When a robot's shoulder overruns its range, bumpers on the turning arm must hit something solid on the base. Design that fixed stop. Heights count from the base's deck.

- It stands in a milled socket in the aluminium deck: 25 mm radially by 20 mm, corner radius 5.5 mm, 24 mm deep, with an M8 thread 13 mm deep in the middle of its floor.
- The socket's centre is 89 mm from the shoulder axis.
- The bumpers are 22 mm wide and land flat on either long side, from 9 to 29 mm up. Harder blows land on metal from 5 to 9 mm up.
- The arm's underside passes at 31 mm.
- Peak drive torque is 304 N m.
- It must be replaceable from above after a crash. 500 are needed a year.

At 89 mm, 304 N m makes 3.4 kN on one flank, centred 19 mm above the deck. The bending moment there is 65 N m. A C45 bar of 25 x 20 mm with a 9 mm bore, its corners rounded to 6 mm for the socket, sees about 47 MPa at the deck, which leaves plenty for a harder blow.

Bright flat bar already has the two flat flanks, so I saw it to 53 mm. That puts its top 29 mm above the deck: the bumpers bear over their full height, and the arm clears it by 2 mm.

Only the foot is milled, over 25 mm, to 24.9 x 19.9 mm with 6 mm corners that clear the socket's. The socket takes the blow and keeps the stop square, so the M8 bolt only holds it down. Its head sinks in a counterbore 14 mm across and 9 mm deep, out of the arm's way. Zinc plating protects the steel.

The model, in build123d:

```python
"""Stop sleeve. Stands 24 deep in a milled socket of the deck, which clocks it and takes the arm's blow; its bolt only holds it down.

Here z = 0 is the socket's floor, 24 below the deck, and x runs radially. DECK and J1_STOP alone count heights from the underside of the robot's base.
"""

from collections import namedtuple
from build123d import *

LEAD_IN = 0.5
CLEAR = {3: 3.4, 4: 4.5, 5: 5.5, 6: 6.6, 8: 9}
SINK = {4: 8, 5: 9.5, 6: 11, 8: 14}  # counterbores for cap screws
UP = (Align.CENTER, Align.CENTER, Align.MIN)
Holes = namedtuple("Holes", "points z d depth way", defaults=[-1])
DECK = 194
STOP_R, STOP_SLEEVE, STOP_SLEEVE_H, SOCKET_CORNER, SOCKET_PLAY = 89, (25, 20), 53, 5.5, 0.1
J1_STOP = Holes([(-STOP_R, 0)], 170, 8, 13)
STOP_HEAD = 9


def bore(d, low, high, x=0, y=0):
    with Locations((x, y, low)):
        Cylinder(d / 2, high - low, align=UP, mode=Mode.SUBTRACT)


def at_height(sketch, z):
    return Pos(0, 0, z) * sketch


def prism(sketch, low, high, mode=Mode.ADD):
    extrude(at_height(sketch, low), high - low, (0, 0, 1), mode=mode)


def oblong(length, width, corner, x=0, y=0, turn=0):
    with BuildSketch() as sketch:
        with Locations((x, y)):
            RectangleRounded(length, width, corner, rotation=turn)
    return sketch.sketch


def edges_at(part, z, within=0.01):
    return part.edges().filter_by(lambda e: abs(e.bounding_box().min.Z - z) < within and abs(e.bounding_box().max.Z - z) < within)


SLEEVE_FOOT = DECK - J1_STOP.z + 1


def sleeve_foot():
    return oblong(*[size - SOCKET_PLAY for size in STOP_SLEEVE], SOCKET_CORNER + 0.5)


with BuildPart() as sleeve:
    prism(sleeve_foot(), 0, SLEEVE_FOOT)
    chamfer(edges_at(sleeve, 0), LEAD_IN)
    with Locations((0, 0, SLEEVE_FOOT)):
        Box(*STOP_SLEEVE, STOP_SLEEVE_H - SLEEVE_FOOT, align=UP)
    bore(CLEAR[J1_STOP.d], 0, STOP_SLEEVE_H)
    bore(SINK[J1_STOP.d], STOP_SLEEVE_H - STOP_HEAD, STOP_SLEEVE_H)

result = sleeve.part
```
